- Joins a gear motor to the aluminium bearing housing below it, keeps the two in line, and keeps the housing's heat from the motor. The housing hangs in steam of 100 °C; the motor cuts out at that temperature.
- Datum: the common axis and the motor's face; levels count downward.
- Motor: boss 25 mm across and 2.5 mm high, four M4 threads on a 32 mm circle, shaft 8 mm.
- Housing: 62 mm across, upper face at 4 mm, with a 44 mm bore down to 6.3 mm. The driven shaft begins at 7 mm.
- A sheet-metal arm lies on the datum, outside a 43 mm hole. Three M4 screws from it pass down into the housing at a radius of 26.5 mm, at 90, 210 and 330 degrees.
- Torque: 5 N m, 6.4 at most, both ways.
- The motor must part from the housing for repair.

Phenolic laminate insulates, stays stiff at 100 °C and can be turned to a fit. Over the full face it passes about 0.3 × 0.003 / 0.005 = 0.2 W per kelvin; aluminium would pass hundreds of times that.

The disc is 62 mm across and 4 mm thick, as the space between arm and housing demands. A pilot of 43.96 mm goes 2 mm into the housing's bore. A recess of 25.1 mm, 2.7 mm deep, takes the motor's boss. Both are turned on one axis, which lines up the shafts. The 12 mm bore clears the motor's shaft.

Four countersunk M4 screws from below hold the motor. Each carries 6.4 / (4 × 0.016) = 100 N. Three countersunk M3 screws from above hold the plate to the housing, midway between the three 4.5 mm holes for the arm's screws. All heads lie flush: the arm is clamped onto the upper face, and the pilot's face has only 0.3 mm to the housing.

CAD program (FreeCAD, mm):

```python
"""Motor plate."""

import math
import FreeCAD as App
import Part
from FreeCAD import Vector

sin = lambda degrees: math.sin(math.radians(degrees))
cos = lambda degrees: math.cos(math.radians(degrees))
polar = lambda r, degrees: (r * cos(degrees), r * sin(degrees))
CLEAR = {3: 3.4, 4: 4.5, 5: 6, 6: 6.6, 8: 8.5}  # clearance holes
SUNK = {2.9: 5.5, 3: 6.72, 4: 8.96}  # heads of ISO 14586 and ISO 10642
BODY_D, PLATE_T, PILOT_D, PILOT_H = 62, 4, 44, 2
MOTOR_BOSS = 25
MOTOR_PCD = 32
DRIVE_SCREW_R, DRIVE_SCREW_ANGLES, PLATE_SCREW_ANGLES = 26.5, (90, 210, 330), (30, 150, 270)  # the arm's three screws, and the plate's own three between them

DRIVE_SCREWS = [polar(DRIVE_SCREW_R, a) for a in DRIVE_SCREW_ANGLES]
PLATE_SCREWS = [polar(DRIVE_SCREW_R, a) for a in PLATE_SCREW_ANGLES]
MOTOR_SCREWS = [polar(MOTOR_PCD / 2, a) for a in range(45, 360, 90)]
PLATE_END, PLATE_BORE = -PLATE_T - PILOT_H, 12
PLATE_RIM = [(PILOT_D / 2 - 0.42, PLATE_END), (PILOT_D / 2 - 0.02, PLATE_END + 0.4), (PILOT_D / 2 - 0.02, -PLATE_T), (BODY_D / 2, -PLATE_T), (BODY_D / 2, -0.3), (BODY_D / 2 - 0.3, 0)]
PLATE_RECESS = [(MOTOR_BOSS / 2 + 0.35, 0), (MOTOR_BOSS / 2 + 0.05, -0.3), (MOTOR_BOSS / 2 + 0.05, -2.7), (PLATE_BORE / 2, -2.7)]


def hole(size, position, direction):
    """A clearance hole from a position right through the plate."""
    return Part.makeCylinder(CLEAR[size] / 2, -PLATE_END, position, direction)


def sink(size, position, direction):
    """The 90 degree countersink of a clearance hole."""
    head, clear = SUNK[size] / 2, CLEAR[size] / 2
    return Part.makeCone(head, clear, head - clear, position, direction)


points = [(PLATE_BORE / 2, PLATE_END), *PLATE_RIM, *PLATE_RECESS]
profile = Part.makePolygon([Vector(r, 0, z) for r, z in points + points[:1]])
plate = Part.Face(profile).revolve(Vector(0, 0, 0), Vector(0, 0, 1), 360)

UP, DOWN = Vector(0, 0, 1), Vector(0, 0, -1)
for x, y in PLATE_SCREWS:
    top = Vector(x, y, 0)
    plate = plate.cut(hole(3, top, DOWN)).cut(sink(3, top, DOWN))
for x, y in DRIVE_SCREWS:
    plate = plate.cut(hole(4, Vector(x, y, 0), DOWN))
for x, y in MOTOR_SCREWS:
    end = Vector(x, y, PLATE_END)
    plate = plate.cut(hole(4, end, UP)).cut(sink(4, end, UP))

result = plate.removeSplitter()
Part.show(result)
```
